On the back of a humanoid robot, an emergency stop button and a supply socket need a mounting face. Heights z are from the hip axes.

The face is screwed to the rear edge of an upright plate 6 mm thick, which runs from z = 86 to 320 and has M3 threads at z = 91, 130, 274 and 313. The plate is notched behind the two devices, from z = 96 to 124 and from 282 to 306. The button has a 16 mm threaded body and sits at z = 294. The socket has a 20 mm body with a 26 mm flange and sits at z = 110. Ring nuts hold both from behind, and their threads allow a wall of up to 5 mm.

Someone will hit the button hard: take 100 N. Indoor use, two a year.

This is a flat strip that only has to span two notches, so I laser-cut it from 2 mm 5052-H32 with no bends.

The blow on the button decides the thickness. The plate's edge supports the strip on both sides of the 24 mm notch. Taken as a simple beam, 100 N gives 100 × 24 / 4 = 600 N mm. Beside the 16.2 mm hole 13.8 mm of width is left, with a section modulus of 13.8 × 2² / 6 = 9.2 mm³, so the stress is 65 MPa. The sheet stands that without a permanent dent.

Width is 30 mm, enough for the socket's 26 mm flange with 2 mm each side. The strip is as long as the plate's edge, 234 mm, with corners rounded to 3 mm because people reach for it in a hurry. Device holes have 0.2 mm of play, and the screw holes are 3.4 mm.

The model, in CadQuery:

```python
"""Rear panel. Flat, with y for the height."""

import cadquery as cq

CLEAR = {2: 2.4, 2.5: 2.9, 3: 3.4, 4: 4.5, 5: 5.5, 6: 6.6}
FIN_Z = (120, 320)
FIN_FOOT = (118, 86)
PANEL_W, PANEL_T, PANEL_Z, PANEL_SCREWS_Z, STOP_Z, INLET_Z = 30, 2, (FIN_FOOT[1], FIN_Z[1]), (91, 130, 274, 313), 294, 110
STOP_D = 16
INLET_D = 20

panel = (
    cq.Workplane("XY")
    .center(0, (PANEL_Z[0] + PANEL_Z[1]) / 2)
    .rect(PANEL_W, PANEL_Z[1] - PANEL_Z[0])
    .extrude(PANEL_T)
    .edges("|Z")
    .fillet(3)
)
for z, d in ((STOP_Z, STOP_D + 0.2), (INLET_Z, INLET_D + 0.2), *[(z, CLEAR[3]) for z in PANEL_SCREWS_Z]):
    panel = panel.cut(cq.Workplane("XY").center(0, z).circle(d / 2).extrude(PANEL_T))

result = panel
```
